Three brittle magnet rings sit in a pocket in the top of a 7075 aluminium rotor. This part keeps them there at 90,000 rpm and up to 100 °C, in high vacuum. Depths in mm are from the rotor's top face.
- Rotor: mouth 34.4 H7 down to 6, then a cone to 33.83 at 10, and straight below.
- Rings: bore 28, top face at 10.5; to be held over their flat face.
- Stationary parts inside: 27 diameter below 5.65, 26 diameter above. Keep at least 0.8 clear all round.
- The rotor is still at 160 °C from fitting the rings when this part goes in.
- Some metal must be reachable from above for balancing cuts.
- 3,000 a year.

The rotor's own alloy, 7075-T6, grows with it when hot, so heat doesn't loosen the fit. The part is a plain ring turned from tube.

Its upper 6 mm is 34.5 mm h7 and grips the mouth by 0.05 to 0.10 mm. A rotor at 160 °C opens by about 0.11 mm, so a cold ring drops in and needs no thread or glue.

The lower 4.5 mm is a nose of 33.4 mm. It clears the cone and the pocket, and reaches the top magnet without wedging. The 29 mm bore leaves 1 mm round the stationary parts and still covers the magnet's face over a width of 2.2 mm. The top face is plain, with metal for balancing cuts.

The model, in CadQuery:

```python
"""Magnet retainer. z counts up from the nose's end, on the top magnet ring; the rotor's top face is at z = 10.5."""

import cadquery as cq

WELL_D = 29
MOUTH_D = 34.4
MOUTH_H = 6
RETAINER_H, RETAINER_D, RETAINER_NOSE_D = 10.5, MOUTH_D + 0.1, 33.4

nose = cq.Workplane("XY").circle(RETAINER_NOSE_D / 2).extrude(RETAINER_H - MOUTH_H)

rim = (
    cq.Workplane("XY", origin=(0, 0, RETAINER_H - MOUTH_H))
    .circle(RETAINER_D / 2)
    .extrude(MOUTH_H)
    .faces("<Z")
    .edges()
    .chamfer(0.2)
)

result = nose.union(rim).faces(">Z").workplane(origin=(0, 0, 0)).hole(WELL_D)
```
